- Holds a stepper motor in line above a vertical ball screw and encloses the coupling.
- Datum: top of the bearing plate, on the screw's axis.
- Bearing plate: a 28 mm bore with bearing rings 2 mm below the top, which this part must clamp by their outer rings; M5 threads on a 47.14 mm square.
- A 21 mm locknut turns up to 8 mm above the datum. The screw's end reaches 30 mm.
- Coupling: 25 mm diameter, 34 mm long, starting at 16 mm. Its two set screws, at 23 and 42 mm, are tightened from the front after assembly.
- Motor: 57 mm square, spigot 38.1 × 1.6 mm, shaft 21 mm long, the same screw square.
- Torque: 1.5 N·m from the brake.
- A hood wall stands 79 mm to either side.
- 60 a year.

Screw end, gap and motor shaft add up to the height: 30 + 4 + 21 = 55 mm. A 60 mm square aluminium block of that height covers the motor's face and leaves room for four M5 holes running its full length. One set of long screws then clamps motor, mount and bearing plate together.

Below, a 3 mm spigot of 27.96 mm centres the block in the bearing bore and presses on the outer rings. At 2 mm, only as long as the rings lie deep, it could miss them: each of the two 8 mm bearings may be 0.12 mm narrower, or 0.25 mm if made for use in pairs, which leaves a gap of up to 0.5 mm. The third millimetre is there to be cut: at assembly the spigot is faced down to 0.02 mm more than the measured depth of the rings. Its 25 mm bore clears the turning locknut by 2 mm all round. Higher up, the bore widens to 30 mm for the coupling. At the top, a 38.12 mm recess, 4 mm deep, centres the motor.

The block is milled and bored from the motor side, then turned over for the spigot. Two 10 mm holes in the front lead a key to the set screws. The centring faces are masked during anodising, because a coat would change their fit.

CAD program (OpenSCAD, mm):

```openscad
// Motor mount. Its spigot centres it in the bearing plate, over the outer rings of the thrust bearings.

$fn = 96;
eps = 0.01;

BOTH = [-1, 1];
CLEAR_M5 = 5.5;
LEAD_IN = 0.5;

MOTOR_SPIGOT = 38.1;
MOTOR_HOLES = 47.14;
MAST_Z = 1819;
MAST_L = 935;
MAST_TOP = MAST_Z + MAST_L;
MAST_CAP_T = 24;
THRUST = [12, 28, 8];
MOUNT_W = 60;
MOUNT_H = 55;
MOUNT_SPIGOT = 3;  // the spigot is faced at assembly to 0.02 more than the rings' measured depth
MOUNT_BORE = 25;
MOUNT_R = 4;
MOUNT_Z = MAST_TOP + MAST_CAP_T;
COUPLING_Z = MOUNT_Z + 16;
COUPLING_SCREWS = [7, 26];

// A hole down from the origin, with a 45 degree lead-in if given.
module hole(d, depth, lead_in = 0) {
    translate([0, 0, -depth])
        cylinder(d = d, h = depth + eps);
    if (lead_in > 0)
        translate([0, 0, -lead_in])
            cylinder(r1 = d / 2, r2 = d / 2 + lead_in + eps, h = lead_in + eps);
}

module body() {
    linear_extrude(MOUNT_H)
        offset(r = MOUNT_R)
            square(MOUNT_W - 2 * MOUNT_R, center = true);
    translate([0, 0, -MOUNT_SPIGOT])
        cylinder(d = THRUST[1] - 0.04, h = MOUNT_SPIGOT + 1);
}

difference() {
    body();

    translate([0, 0, MOUNT_H]) {
        hole(MOTOR_SPIGOT + 0.02, 4, LEAD_IN);
        hole(30, MOUNT_H - 12);
        hole(MOUNT_BORE, MOUNT_H + MOUNT_SPIGOT + eps);
        for (i = BOTH, j = BOTH)
            translate([i * MOTOR_HOLES / 2, j * MOTOR_HOLES / 2, 0])
                hole(CLEAR_M5, MOUNT_H + eps);
    }

    for (z = COUPLING_SCREWS)
        translate([0, -MOUNT_W / 2, COUPLING_Z + z - MOUNT_Z])
            rotate([90, 0, 0])
                hole(10, MOUNT_W / 2 - 10);
}
```
